This roller pushes a toy robot's leg lever in and out. It turns on a steel axle of 2.5 mm, in a space 2.4 mm long between the lever's flat and the axle's 3.1 mm head. It follows a greased nylon groove about 3.85 mm wide with nearly upright walls. The lever, and the axle with it, tilts up to 7° either way as the leg lifts. The side force reaches 95 N, and the axle is held only at the lever's end, so the force should act close to it. A robot has six, which makes 1.2 million a year.

A plain cylinder would touch an upright wall at its outer end whenever the lever tilts that way. The force would then act some 2.3 mm from the lever and bend the axle more than three times as hard as it does at 0.65 mm.

So the roller tapers by 7°, as much as the lever tilts. It is 3.8 mm across beside the lever and 3.2 mm at the far end. At full tilt one way its side lies nearly flat along the wall, and at smaller tilts it bears at the wide end.

The bore of 2.56 mm leaves 0.06 mm of play, and the length of 2.3 mm leaves 0.1 mm. The bore's mean pressure is 95/(2.5 × 2.3) = 17 MPa, easy for brass on greased steel. The wall is only 0.34 mm at the thin end, which C260 allows because it forms well cold. The slug is upset, the bore sunk from both ends, and the web pierced out.

The part in FreeCAD (millimetres):

```python
"""Stride roller. It tapers as much as the lever tilts, and so bears at its wide end, next to the lever, or at full tilt one way along its side."""

import math
import FreeCAD as App
import Part
from FreeCAD import Vector

ROLLER_D = 3.8
ROLLER_BORE = 2.56
ROLLER_LENGTH = 2.3
ROLLER_TAPER = 7


def slope(angle):
    return math.tan(math.radians(angle))


def roller_radius(z):
    return ROLLER_D / 2 - z * slope(ROLLER_TAPER)


roller = Part.makeCone(roller_radius(0), roller_radius(ROLLER_LENGTH), ROLLER_LENGTH)
roller = roller.cut(Part.makeCylinder(ROLLER_BORE / 2, ROLLER_LENGTH + 2, Vector(0, 0, -1)))

result = roller
Part.show(result)
```
